- Left wall of a ventilated transformer cabinet, 710 wide. Heights are from the floor, depths from mid-depth.
- Floor pan: its upturned side stands 353 from the centreline, from 94 up, with M6 threads 129 high at ±113 and ±195.
- Front and rear covers seat on planes at ±266, with M6 screws 336 from the centreline, 133, 451 and 769 high. Above 780 they lean inward, 634 wide, and leave an air outlet.
- The outlet screens' end plates reach ±229; the outlet's ends must be closed up to them.
- The 7 kg lid rests on the wall at 908. Its M6 screws enter sideways at ±180, 875 high.
- Supply: 1 in conduit, thread 33.4, 190 forward and 191 high.
- Load cables may enter here, in 2 or 3 in conduit, into a wiring space between 166 and 276 high. Unused entries stay shut.
- 300 a year; no press tools.

This wall ties pan, covers and lid together, and has to offer conduit entries that may never be used. It is 2 mm DC01 sheet, turret-punched, folded and powder coated. The turret also half-shears the knockouts, so they need no press tool.

Flanges 35 wide at front and rear stiffen the wall and take the covers' clinch nuts. Above 797 they turn in again by 35 mm. These cheeks close the ends of the air outlet and stop 2 mm short of the screens' end plates. A 5 mm relief below each lets the second bend start cleanly.

The knockouts, 92 and 63 across, are centred 222 high. The larger spans 176 to 268, inside the wiring space. Each disc is pushed in 0.8 mm and hangs on two tabs 3 wide and 1.2 thick: 7.2 mm² at about 240 MPa shears at 1.7 kN, a hammer blow.

The supply hole is 34.5, which passes the 33.4 thread.

The part in CadQuery (millimetres):

```python
"""Left side. The origin lies on the outer face at mid-depth, 94 above the floor; +x points out of the cabinet and +y to its front."""

import cadquery as cq

CLEAR = {4: 4.5, 6: 6.6, 8: 9, 10: 11, 12: 13.5}
CLINCH_HOLE = 8.7
WIDTH, HEIGHT = 710, 910
DEPTH = 535
WALL_T, COVER_T = 2, 1.5
FACE_Y = DEPTH / 2 - COVER_T  # the plane on which the covers seat
FOOT_H = 94
SIDE_FLANGE = 35
CHEEK_Z, CHEEK_L, CHEEK_RELIEF = 797, 35, 5  # the flanges turn in again beside the vent
SIDE_TOP = HEIGHT - COVER_T - 0.1  # the lid rests on the sides where its bends begin
SIDE_SCREW_YS, SIDE_SCREW_Z = (-195, -113, 113, 195), 129
KNOCKOUTS = ((0, 222, 92), (190, 222, 63))  # y, z, diameter: trade sizes 3 and 2, into the wiring space under the core
KNOCKOUT_STEP, KNOCKOUT_SLIT, KNOCKOUT_TAB = 0.8, 0.1, 3  # sheared through but for two tabs, which a hammer breaks with 1.7 kN
COVER_TOP = 780
COVER_SCREW_X = 336
COVER_SCREW_Z = 133
COVER_SCREW_PITCH = 318
COVER_SCREW_ZS = [COVER_SCREW_Z + k * COVER_SCREW_PITCH for k in range(3)]
LID_SCREW_YS, LID_SCREW_Z = (-180, 180), 875
SUPPLY = dict(side=-1, y=-190, z=191, hole=34.5)


def block(x0, x1, half_y, z0, z1):
    """Block from x0 to x1 and z0 to z1, symmetrical about y = 0."""
    return cq.Workplane("XY", origin=(x0, 0, z0)).box(x1 - x0, 2 * half_y, z1 - z0, centered=(False, True, False))


entry = SUPPLY
cheek_z, top = CHEEK_Z - FOOT_H, SIDE_TOP - FOOT_H

# the channel below the cheeks; the inside bend radius is the sheet thickness
channel = (
    block(-SIDE_FLANGE, 0, FACE_Y, 0, cheek_z)
    .edges("|Z and >X").fillet(2 * WALL_T)
    .cut(block(-SIDE_FLANGE, -WALL_T, FACE_Y - WALL_T, 0, cheek_z).edges("|Z and >X").fillet(WALL_T))
)

# the top, where the flanges turn in
cheeks = (
    block(-SIDE_FLANGE, 0, FACE_Y, cheek_z, top)
    .edges("|Z").fillet(2 * WALL_T)
    .cut(block(WALL_T - SIDE_FLANGE, -WALL_T, FACE_Y - WALL_T, cheek_z, top).edges("|Z").fillet(WALL_T))
    .cut(block(-SIDE_FLANGE, -SIDE_FLANGE / 2, FACE_Y - CHEEK_L, cheek_z, top))
)
panel = channel.union(cheeks)

# holes in the wall
panel = panel.cut(
    cq.Workplane("YZ")
    .pushPoints([(y, SIDE_SCREW_Z - FOOT_H) for y in SIDE_SCREW_YS])
    .circle(CLEAR[6] / 2)
    .extrude(-WALL_T)
)
panel = panel.cut(
    cq.Workplane("YZ")
    .pushPoints([(y, LID_SCREW_Z - FOOT_H) for y in LID_SCREW_YS])
    .circle(CLINCH_HOLE / 2)
    .extrude(-WALL_T)
)
panel = panel.cut(
    cq.Workplane("YZ")
    .pushPoints([(entry["side"] * entry["y"], entry["z"] - FOOT_H)])
    .circle(entry["hole"] / 2)
    .extrude(-WALL_T)
)

# cover screws and cheek reliefs, through both flanges
panel = panel.cut(
    cq.Workplane("XZ")
    .pushPoints([(COVER_SCREW_X - WIDTH / 2, z - FOOT_H) for z in COVER_SCREW_ZS])
    .circle(CLINCH_HOLE / 2)
    .extrude(FACE_Y, both=True)
)
panel = panel.cut(
    cq.Workplane("XZ")
    .moveTo(-SIDE_FLANGE, COVER_TOP - FOOT_H)
    .rect(CHEEK_RELIEF, CHEEK_Z - COVER_TOP, centered=False)
    .extrude(FACE_Y, both=True)
)

for y, z, d in KNOCKOUTS:
    plane = cq.Workplane("YZ", origin=(0, entry["side"] * y, z - FOOT_H))
    depth = WALL_T + KNOCKOUT_STEP
    slit = (
        plane.circle(d / 2).circle(d / 2 - KNOCKOUT_SLIT).extrude(-depth)
        .cut(plane.rect(2 * d, KNOCKOUT_TAB).extrude(-depth))
    )
    panel = (
        panel.union(plane.circle(d / 2).extrude(-depth))
        .cut(plane.circle(d / 2).extrude(-KNOCKOUT_STEP))
        .cut(slit)
    )

result = panel
```
